- The lower of two stacked knobs under a microscope's stage. Three turns carry the slide 75 mm sideways.
- Depths are measured down from the upper knob's lower face; that knob is 27 mm across and turns separately.
- Shaft: knurled end 4.6 mm across, from 3.7 to 13.5 deep, with an M2 thread in its end face.
- Round the shaft, a fixed sleeve 8 mm across ends at 3.0 deep. A clip 14 mm across lies between 0.7 and 1.6 deep.
- A spring washer, 9 mm across, sits between sleeve and knob. It must be held at 0.7 high, where it gives the 14 N that keeps the slide from drifting.
- Students may force it with 0.3 N m against the end of travel.
- Fingers find it by touch, and it is wiped with 70% ethanol.
- Quantity: 4,000 a year.

At 4,000 a year a mould pays, and ABS gives a light knob with a cheap grip. Its resistance to the ethanol wipes is still to be tested.

The knob is 23 mm across, so fingers can tell it from the 27 mm one above, and has 40 grooves. It is 17 mm high and hollow from above, with a skirt and face about 2 mm thick to cool evenly.

The hub starts 3.2 mm inside the rim. The clip, the sleeve's end and the washer lie in that hollow, and the rim comes within 0.5 mm of the upper knob.

A screw draws the knob on until the shaft meets the hub's floor, 9.8 mm in. That depth sets the washer to 0.7 mm. The screw's head is sunk in the face.

The moulded bore tapers, so it is drilled to 4.55 mm for a press fit on the knurl. At 0.3 N m the knurl carries 300 / 2.3 = 130 N over about 140 mm², or 0.9 MPa.

The model, in CadQuery:

```python
"""X knob, drawn upside down: z = 0 is its rim, 0.5 mm below the upper knob's lower face, and z runs down to its own face at 17."""

import math
import cadquery as cq

WAVE = 0.7
KNOBS_LOW = -56

KNOB_WEB = 2.2
INTO_POINT = 0.14


def screw_seat(top, floor):
    """The middle of a knob's section, from its face down to the end of its shaft."""
    return [(2.4, top), (2.25, floor + KNOB_WEB), (1.15, floor + KNOB_WEB), (1.1, floor)]


def flutes(count, depth, start, end):
    """Vee grooves round a grip, between two points (r, z) of its surface."""
    run = cq.Vector(end[0] - start[0], 0, end[1] - start[1])
    points = [(-depth, 0), (0.05, -depth - 0.05), (0.05, depth + 0.05)]
    vee = cq.Wire.makePolygon([cq.Vector(start[0] + x, y, start[1]) for x, y in points], close=True)
    groove = cq.Solid.extrudeLinear(vee, [], run)
    return cq.Workplane("XY").polarArray(0, 0, 360, count).eachpoint(lambda loc: groove.moved(loc))


CLIP_Z = KNOBS_LOW - WAVE
KNOB_SLEEVE_END = CLIP_Z - 2.3
X_KNOB_TOP, X_SHAFT_END = KNOB_SLEEVE_END - WAVE, KNOBS_LOW - 13.5
X_MOUTH, X_FLOOR = [KNOBS_LOW - 0.5 - z for z in (X_KNOB_TOP, X_SHAFT_END)]
X_SEAT_D, X_SEAT_DEPTH = 4.55, X_FLOOR - X_MOUTH - INTO_POINT


def x_knob_moulding():
    points = [(9.5, 0), (11.5, 0), (11.2, 17), *screw_seat(17, X_FLOOR), (1.95, X_FLOOR), (2.1, X_MOUTH), (4.4, X_MOUTH), (4.6, 15), (9.25, 15)]
    section = (
        cq.Sketch()
        .polygon([*points, points[0]])
        .vertices(cq.selectors.NearestToPointSelector((11.2, 17, 0)))
        .fillet(1.5)
        .reset()
        .vertices(cq.selectors.BoxSelector((4.5, 14.9, -1), (9.35, 15.1, 1)))
        .fillet(1)
        .reset()
    )
    body = cq.Workplane("XZ").placeSketch(section).revolve(360, (0, 0, 0), (0, 1, 0))
    return body.cut(flutes(40, 0.5, (11.52, -1), (11.18, 18)))


def x_seat():
    """The drilled seat for the shaft, with its 118 degree point."""
    r, end = X_SEAT_D / 2, X_MOUTH + X_SEAT_DEPTH
    return (
        cq.Workplane("XZ")
        .polyline([(0, X_MOUTH - 0.5), (r, X_MOUTH - 0.5), (r, end), (0, end + r / math.tan(math.radians(118 / 2)))])
        .close()
        .revolve(360, (0, 0, 0), (0, 1, 0))
    )


result = x_knob_moulding().cut(x_seat())
```
